We need the bottom skin of a cargo drone's body, 20 a year. It closes the box under two 25 mm rails, 996 long, axes x ±127.5, and carries the electronics. Datum: its centre, y toward the tail.

- 8 mm bolt sleeves pass at x ±127.5, y ±150/±400/±485; x ±90, y ±296; x 8/40, y 296.
- 4 mm rivets: x ±127.5, y 0/±75/±225/±350; x ±34/±102, y 0.
- 2 mm gussets pass at x ±66 to ±113, y ±282.5/±309.5.
- M3 screws: x ±69, y −114/−16; x ±45, y −260/−190/−77/−16; x ±32, y 22/118; x ±100, y −216/−184; x ±10/±42, y −176; (12,−333); (−12,−357); x −106/−82, y −467.
- Battery leads with 42 by 16 connectors: x ±8/±38, y −111.
- 14 mm lens: (0,−345).
- Grommets: 8 mm (−50,−351), 16 mm (−103,−486.5).
- 6.35 mm aerial: (57,−382).
- Glued on top, x by y: 30 by 18 at (−70,−335), 54 by 28 at (−75,−385), 44 by 50 at (0,225), 30 round at (−80,70), 26 by 12 at (28,±388). Glued underneath: 16 by 12 at (−70,−362), 26 by 12 at (±60,−160).

Outdoors, drizzle. Mass matters.

Uncased circuit boards stand over this skin, so I want an insulator: 2 mm phenolic laminate, 280 by 996 mm. It is routed and drilled from sheet, which needs no tool beyond a cutting file.

The sleeve holes are 9 mm for 8 mm sleeves. The bolts then clamp on the sleeves and not on the laminate, which would creep. The gussets pass through 5 mm slots with room to be fitted from below. The battery leads get one slot 100 by 24 mm, wide enough for their connectors; the lens gets a 16 mm hole.

Between the fixings I cut 14 windows with 10 mm corners. They remove about 60,000 of 279,000 mm², or 60,000 × 2 × 0.0014 = 170 g. The strips under the rails, round each group of screws and under the glued units stay whole.

CAD program (FreeCAD, mm):

```python
"""Floor."""

import FreeCAD as App
import Part
from FreeCAD import Vector

SIDES = (1, -1)
CORNERS = [(1, -1), (1, 1), (-1, 1), (-1, -1)]  # front left, rear left, rear right, front right
M3_HOLE = 3.4
RIVET_HOLE = 4.1
SMA_HOLE = 6.6
RAIL = 25
SHEET = 2
BODY_W, RAIL_L = 280, 996
RAIL_X = (BODY_W - RAIL) / 2
BEAM_Y = 485
MID_CROSS_Y, END_CROSS_Y = 150, 400
CROSS_Y = [s * y for y in (END_CROSS_Y, MID_CROSS_Y) for s in (-1, 1)]
FRAME_BOLT_Y = CROSS_Y + [-BEAM_Y, BEAM_Y]
FLOOR_RIVET_Y = (-350, -225, -75, 0, 75, 225, 350)
RIB_RIVET_X = (-102, -34, 34, 102)
FLOOR_SLEEVE_HOLE = 9
LEG_Y = 296
GUSSET_BEAM_X = (78, 102)
GUSSET_X = (66, 113)
BRIDGE_BOLT_X = sum(GUSSET_BEAM_X) / 2
INLET_X = 115
INLET_Y = -200
INLET_EARS = 32
BRACKET_SCREW_X = -15
FUSE_X = 26
FUSE_Y = -176
FUSE_EARS = 32
GROMMET_HOLE = 8
LEAD_SLOT = 24
HOOD_GROMMET = (16, 2, 2.5)  # hole, wall and lip; an SMA plug passes its 12 bore
BOARD_Y = -65
BOARD_HOLES = [(x, y) for x in (-69, 69) for y in (-49, 49)] + [(x, y) for x in (-45, 45) for y in (-12, 49)]
LEAD_Y = -46
LEAD_X = (8, 38)
COMPUTER_Y = -225
COMPUTER_HOLES = (90, 70)
FC_Y = 70
DAMPERS = (64, 96)
CAMERA_Y = -345
CAMERA_SCREWS = 24
FLOOR_WINDOWS = [(68, 222, 66, 96), (-68, 222, 66, 96), (-60, 350, 80, 50), (84, 350, 34, 50), (70, -345, 60, 50), (80, 70, 44, 110),
                 (56, 440, 90, 76), (-56, 440, 90, 76), (56, -440, 90, 76), (-38, -440, 56, 76), (82, -252, 44, 40), (-82, -252, 44, 40), (0, FC_Y, 44, 72), (0, -50, 66, 56)]  # x, y, width, length
AERIAL_SOCKET_AT = (57, -382)
HOOD_SCREWS = ((-106, -467), (-82, -467))
HOOD_CABLE = (-103, -486.5)
DIPOLE_CABLE = (-50, -351)
HOOK_X = 24
HANGER_BOLT_X = 16
HANGER_BOLTS = [(HOOK_X + s * HANGER_BOLT_X, LEG_Y) for s in SIDES]


def grid(pitch, y=0):
    return [(a * pitch[0] / 2, y + b * pitch[1] / 2) for a in SIDES for b in SIDES]


def rounded_plate(x, y, width, length, radius):
    box = Part.makeBox(width, length, SHEET, Vector(x - width / 2, y - length / 2, 0))
    return box.makeFillet(radius, [e for e in box.Edges if e.BoundBox.ZLength > SHEET / 2])


def slot(x, y, centers, width):
    a, b, r = x - centers / 2, x + centers / 2, width / 2
    wire = Part.Wire([
        Part.LineSegment(Vector(a, y - r, 0), Vector(b, y - r, 0)).toShape(),
        Part.Arc(Vector(b, y - r, 0), Vector(b + r, y, 0), Vector(b, y + r, 0)).toShape(),
        Part.LineSegment(Vector(b, y + r, 0), Vector(a, y + r, 0)).toShape(),
        Part.Arc(Vector(a, y + r, 0), Vector(a - r, y, 0), Vector(a, y - r, 0)).toShape(),
    ])
    return Part.Face(wire).extrude(Vector(0, 0, SHEET))


STANDOFFS = [(x, BOARD_Y + y) for x, y in BOARD_HOLES] + grid(COMPUTER_HOLES, COMPUTER_Y)
BRACKET_SCREWS = [(s * (INLET_X + BRACKET_SCREW_X), INLET_Y + e * INLET_EARS / 2) for s in SIDES for e in SIDES]
CAMERA_HOLES = [(s * CAMERA_SCREWS / 2, CAMERA_Y + s * CAMERA_SCREWS / 2) for s in SIDES]
FUSE_SCREWS = [(s * FUSE_X + e * FUSE_EARS / 2, FUSE_Y) for s in SIDES for e in SIDES]
BELLY_SCREWS = BRACKET_SCREWS + FUSE_SCREWS + list(HOOD_SCREWS)
LEG_BEAM_BOLTS = [(a * BRIDGE_BOLT_X, b * LEG_Y) for a, b in CORNERS]
FLOOR_RIVETS = [(s * RAIL_X, y) for s in SIDES for y in FLOOR_RIVET_Y] + [(x, 0) for x in RIB_RIVET_X]
GUSSET_Y = (RAIL + SHEET) / 2

floor = rounded_plate(0, 0, BODY_W, RAIL_L, 3)
cuts = [rounded_plate(x, y, width, length, 10) for x, y, width, length in FLOOR_WINDOWS]
cuts += [slot(a * sum(GUSSET_X) / 2, b * LEG_Y + c * GUSSET_Y, GUSSET_X[1] - GUSSET_X[0], 5) for a, b in CORNERS for c in SIDES]
cuts.append(slot(0, BOARD_Y + LEAD_Y, 2 * LEAD_X[1], LEAD_SLOT))  # battery leads; their inlets pass too when the board is lifted out
cuts.append(Part.makeCylinder(8, SHEET, Vector(0, CAMERA_Y, 0)))
for d, spots in ((FLOOR_SLEEVE_HOLE, [(s * RAIL_X, y) for s in SIDES for y in FRAME_BOLT_Y] + LEG_BEAM_BOLTS + HANGER_BOLTS), (RIVET_HOLE, FLOOR_RIVETS),
                 (GROMMET_HOLE, [DIPOLE_CABLE]), (HOOD_GROMMET[0], [HOOD_CABLE]), (SMA_HOLE, [AERIAL_SOCKET_AT]),
                 (M3_HOLE, STANDOFFS + grid(DAMPERS, FC_Y) + BELLY_SCREWS + CAMERA_HOLES)):
    cuts += [Part.makeCylinder(d / 2, SHEET, Vector(x, y, 0)) for x, y in spots]

result = floor.cut(cuts)
Part.show(result)
```
